The handle of our kettle is a steel rod frame, and it can't go straight onto the body, which is only 0.6 mm stainless sheet. Design the foot between them.

The body there is a dome of 91 mm outside radius. Put the origin on its surface, at the foot's centre, which lies 40.5 degrees above the level of the dome's centre; z is square to the dome and x runs down the slope. The frame's 5 mm rods lie with their undersides at z = 6, at y = +8.5 and -8.5. They are straight from x = -8.4 to 5.5, then join in a half-round loop whose centreline ends at x = 14.

The worst lift is 40 N straight up, acting 69 mm away horizontally, toward the kettle's axis. No water may collect beneath the foot. It is visible. Quantity 100,000 per year.

The load arrives as a moment of 40 N x 69 mm = 2.8 N m. Thin sheet can't take that at two points, so the foot spreads it along its edge. It is a hollow pad drawn from 1 mm 304, which welds to both the rods and the body.

The top is 30 x 27 mm and 6 mm high, so the rods lie on it. Its 3 mm rounded edge leaves the flat 21.5 mm wide, enough for both lines of contact. The sides have 5 degrees of draft to leave the die.

At the bottom, a rim follows the 91 mm dome and reaches 2.4 mm beyond the top's outline. That makes it 34.8 x 31.8 mm, with about 118 mm of edge. One unbroken weld round it keeps water out. Over the rim's 34.8 mm length the moment becomes a pull of about 79 N at the upper end. The lift itself also pulls square off the dome with 40 N x sin 40.5° = 26 N, half of it at each end. That makes about 92 N at the upper end; the sheet beneath should be tested under it.

CAD program (FreeCAD, mm):

```python
"""Handle foot."""

import math

import FreeCAD as App
import Part
from FreeCAD import Vector

DOME_R = 91
FOOT_L = 30
FOOT_W = 27
FOOT_H = 6
FOOT_R = 6.5
FOOT_DRAFT = 5
FOOT_RIM = 2.4
FOOT_EDGE, FOOT_ROOT = 3, 0.6
FOOT_T = 1


def rounded_rect(grow, z):
    """The foot's outline at height z, grown by the given amount all round."""
    x, y = FOOT_L / 2 - FOOT_R, FOOT_W / 2 - FOOT_R
    corners = [(x, y, 0), (-x, y, 90), (-x, -y, 180), (x, -y, 270)]
    arcs = [
        Part.makeCircle(FOOT_R + grow, Vector(cx, cy, z), Vector(0, 0, 1), a, a + 90)
        for cx, cy, a in corners
    ]
    edges = []
    for i, arc in enumerate(arcs):
        side = Part.makeLine(arcs[i - 1].Vertexes[-1].Point, arc.Vertexes[0].Point)
        edges += [side, arc]
    return Part.Wire(edges)


def foot_form(skin):
    """The dome with the foot's pad on it: its inside at skin 0, its outside at skin FOOT_T."""
    inset = FOOT_T - skin
    # the pad is drawn at its wide lower end, deep in the dome, and narrows upwards
    spread = 2 * FOOT_H * math.tan(math.radians(FOOT_DRAFT))
    lower = rounded_rect(spread - inset, -FOOT_H - inset)
    upper = rounded_rect(-inset, FOOT_H - inset)
    pad = Part.makeLoft([lower, upper], True, True)
    rim = [e for e in pad.Edges if all(v.Z > 0 for v in e.Vertexes)]
    pad = pad.makeFillet(FOOT_EDGE - inset, rim)
    # laid on its side, the sphere's seam and poles stay clear of the pad
    dome = Part.makeSphere(DOME_R + skin)
    dome.Placement = App.Placement(
        Vector(0, 0, -DOME_R), App.Rotation(Vector(1, 0, 0), 90)
    )
    form = dome.fuse(pad)
    root = [e for e in form.Edges if all(-FOOT_H < v.Z < skin for v in e.Vertexes)]
    return form.makeFillet(FOOT_ROOT + inset, root)


outside, inside = foot_form(FOOT_T), foot_form(0)
foot = (
    Part.Face(rounded_rect(FOOT_RIM, -2 * FOOT_H))
    .extrude(Vector(0, 0, 4 * FOOT_H))
    .common(outside)
    .cut(inside)
)

result = foot
Part.show(result)
```
